Liquid spilt on a centrifuge's deck can run in along the front wall or through two 47 × 10 mm striker slots, and must be caught above the live circuit boards and led to a drain pipe of 8 mm bore. In mm from the rotor's axis (x right, y back) and the bench (z), the wall's face is at y −282, the slots are centred at x ±140, y −302, the boards span x −189 to −101 and −88 to 222 with their tops at z 200, and the pipe stands at x 271.5, y −291. Lock brackets above reach down to z 226, a cover closes the right at x 280, and the wall has M3 threads at x −94.5 and 236, z 199; the liquid may be water or 70% ethanol, and 3,000 machines are built a year.

Only 26 mm of height is free between boards and lock, so the catcher is a shallow trough, 467 mm long, 38 mm wide and 19 mm deep. It reaches past both ends of the boards and lies under both slots. I mould it in PC-ABS V0, which resists flame above live boards, with 2 mm walls.

The floor falls 6 mm toward the right, so liquid runs to the drain without pooling. The spout stands over the pipe, more than 40 mm beyond the last board, so a leaking joint would drip clear. It is 7.9 mm across, to fit inside the pipe, with a bore of just over 5 mm. If liquid comes faster than that drains, the trough holds 34 × 463 × 14 mm ≈ 0.2 L.

Two forks below the back edge take the screws. Their slots are 5.5 mm deep and the lock brackets leave only 4 mm free above the trough, so it can't drop over screws already started in the wall: one hand must hold it there while the other drives them. The left fork is 12 mm wide at most and fits the 13 mm gap between the boards.

The back edge by itself only touches the wall, and liquid running down the wall would creep behind it to the live boards. So a bead of silicone seals this joint along all 467 mm. It is laid along the top of the trough's back before fitting, since the brackets leave little room for a nozzle afterwards. The pipe is pushed onto the spout beforehand too, as the 12 mm long spout couldn't drop into it with only 4 mm free above. The trough is then pressed straight against the wall and screwed. I choose a neutral-curing silicone of the alkoxy type, which attacks neither PC-ABS nor steel; oxime types can crack polycarbonate. Whoever takes the trough off must lay a new bead.

The model, in FreeCAD:

```python
"""Gutter."""

import math

import FreeCAD as App
import Part
from FreeCAD import Vector

Z = Vector(0, 0, 1)
FRONT = -282
DRAFT = 0.6
GUTTER_ENDS, GUTTER_W, GUTTER_Z, GUTTER_TOP, GUTTER_FALL, GUTTER_T = (-190, 277), 38, 203, 222, 6, 2
GUTTER_SCREWS = [Vector(x, FRONT, GUTTER_Z - 4) for x in (-94.5, 236)]
DRAIN_AT = Vector(271.5, FRONT - 9, GUTTER_Z)


def oblong(x0, y0, x1, y1, radius, z):
    """A wire round a rectangle with rounded corners, at height z."""
    centres = [
        (x1 - radius, y0 + radius, 270),
        (x1 - radius, y1 - radius, 0),
        (x0 + radius, y1 - radius, 90),
        (x0 + radius, y0 + radius, 180),
    ]
    arcs = [Part.makeCircle(radius, Vector(x, y, z), Z, a, a + 90) for x, y, a in centres]
    edges = []
    for arc, following in zip(arcs, arcs[1:] + arcs[:1]):
        edges += [arc, Part.makeLine(arc.Vertexes[-1].Point, following.Vertexes[0].Point)]
    return Part.Wire(edges)


def prism(points, depth):
    """Extrudes a polygon of (x, z) corners from the front plane towards -y."""
    corners = [Vector(x, FRONT, z) for x, z in points]
    return Part.Face(Part.makePolygon(corners + corners[:1])).extrude(Vector(0, -depth, 0))


def rod(d, place, along, length, taper):
    """A round post from the place; the taper narrows it."""
    end = d / 2 - length * math.tan(math.radians(taper))
    return Part.makeCone(d / 2, end, length, place, along)


def gutter_form(t):
    """The gutter as a solid, t inside its skin; its floor falls to the drain."""
    left, right = GUTTER_ENDS
    floor = GUTTER_Z + t
    sections = []
    for z in (GUTTER_TOP, floor):
        inset = t + (GUTTER_TOP - z) * math.tan(math.radians(DRAFT))
        sections.append(
            oblong(left + inset, FRONT - GUTTER_W + inset, right - inset, FRONT - inset, 3 - inset, z)
        )
    form = Part.makeLoft(sections, True, True)
    wedge = prism([(left, floor), (DRAIN_AT.x - 8, floor), (left, floor + GUTTER_FALL)], GUTTER_W)
    return form.cut(wedge)


def fork(x, z):
    """A fork with its slot open downwards, round a screw at x, z."""
    half = [(1.6, 1.5), (1.8, -4), (5.5, -4), (6, 12)]
    points = half + [(-px, pz) for px, pz in half[::-1]]
    shape = prism([(x + px, z + pz) for px, pz in points], GUTTER_T)
    for px, pz, radius in ((1.6, 1.5, 1.4), (5.5, -4, 1)):
        corners = [
            e for e in shape.Edges
            if abs(abs(e.CenterOfMass.x - x) - px) < 0.01 and abs(e.CenterOfMass.z - z - pz) < 0.01
        ]
        shape = shape.makeFillet(radius, corners)
    return shape


# forks that ride on the screws
forks = [fork(p.x, p.z) for p in GUTTER_SCREWS]
spout = rod(7.9, DRAIN_AT, -Z, 12, DRAFT)
# a bead of silicone seals the top of the back to the wall
gutter = gutter_form(0).multiFuse(forks + [spout]).removeSplitter()
gutter = gutter.cut(gutter_form(GUTTER_T))
gutter = gutter.cut(rod(5.4, DRAIN_AT + Z * GUTTER_T, -Z, 15, DRAFT))

result = gutter.removeSplitter()
Part.show(result)
```
